Each of a spraying drone's four legs needs a fitting that joins it to the underside of the body's floor plate. That makes 800 a year.

The leg is a 16 mm tube that leans 8° outward from the vertical. Its axis meets the plate 10.5 mm inside the plate's edge. The plate is 2 mm thick. It has two 4.5 mm holes, 13 mm apart, 15 mm inboard of that point, for M4 x 8 screws from above. An M3 bolt, square to the leg and in the plane of its lean, is to hold the tube, which must come out for repair.

A hard landing pushes 184 N up at the foot, 41 mm outboard of the leg's top. The fitting gets wet with fertiliser and rinse water.

The plate ends close outside the leg, so the screws can only sit inboard, and the fitting becomes a sleeve with a one-sided flange. It is milled from aluminium 6061-T6 along the leg's axis. The top is then faced and tapped at 8° on an angle plate, and the piece is anodised.

The sleeve is 20 mm across and 30 long, with a 16.15 mm bore 25 mm deep. The 5 mm left above the tube takes the landing push. Flats 19 mm apart seat the M3 bolt's head and nut.

Landing tries to tip the fitting about its outer edge, 10 mm outboard. The screws, 25 mm from that edge, pull with 184 x 31 / 25 = 230 N between them. The flange thickens inward because of the slanted top, which gives the M4 threads about 5.6 mm.

CAD program (CadQuery, mm):

```python
"""Leg socket. The leg's axis is Z; the top face is cut to the splay."""

import math

import cadquery as cq

M3_CLEAR = 3.4
LEAD_IN = 0.5
BOND = 0.15  # play of the drawn tube in its socket; the bolt holds it, without glue
LEG_SPLAY = 8
LEG_D = 16
SOCKET_D, SOCKET_FLATS, SOCKET_LONG, SOCKET_FLOOR, SOCKET_BOLT, SOCKET_FLANGE = 20, 19, 30, 5, 19, 3.5
SOCKET_HOLES = ((-6.5, 15), (6.5, 15))


def sleeve_outline(d, flats):
    """A round sleeve with a flat on each side for its cross bolt."""
    return cq.Sketch().circle(d / 2).rect(flats, 2 * d, mode="i")


def tube_seat(d, deep, play=BOND):
    """A tube's socket with its lead-in, sunk from z = 0."""
    r = (d + play) / 2
    return (
        cq.Workplane("XZ")
        .polyline([(0, 0), (r + LEAD_IN, 0), (r, -LEAD_IN), (r, -deep), (0, -deep)])
        .close()
        .revolve(360, (0, 0, 0), (0, 1, 0))
    )


splay = math.radians(LEG_SPLAY)
top = cq.Plane(origin=(0, 0, 0), xDir=(1, 0, 0), normal=(0, -math.sin(splay), math.cos(splay)))

sleeve = (
    cq.Workplane("XY")
    .placeSketch(sleeve_outline(SOCKET_D, SOCKET_FLATS))
    .extrude(-SOCKET_LONG)
    .rotate((0, 0, 0), (0, 0, 1), 90)
)
flange = (
    cq.Workplane("XY", origin=(0, -SOCKET_D / 2, -SOCKET_FLANGE))
    .box(
        2 * SOCKET_HOLES[1][0] + 8,
        SOCKET_HOLES[1][1] + 4.5 + SOCKET_D / 2,
        10,
        centered=(True, False, False),
    )
    .edges("|Z and <Y")
    .fillet(SOCKET_D / 2)
    .edges("|Z and >Y")
    .fillet(4)
)
above = cq.Workplane(top).rect(100, 100).extrude(30)
seat = (
    tube_seat(LEG_D, SOCKET_LONG - SOCKET_FLOOR)
    .rotate((0, 0, 0), (1, 0, 0), 180)
    .translate((0, 0, -SOCKET_LONG))
)
bolt = cq.Workplane("XZ", origin=(0, 0, -SOCKET_BOLT)).circle(M3_CLEAR / 2).extrude(SOCKET_D, both=True)
holes = cq.Workplane(top).pushPoints(SOCKET_HOLES).circle(2).extrude(-8)

result = sleeve.union(flange).cut(above).cut(seat).cut(bolt).cut(holes)
```
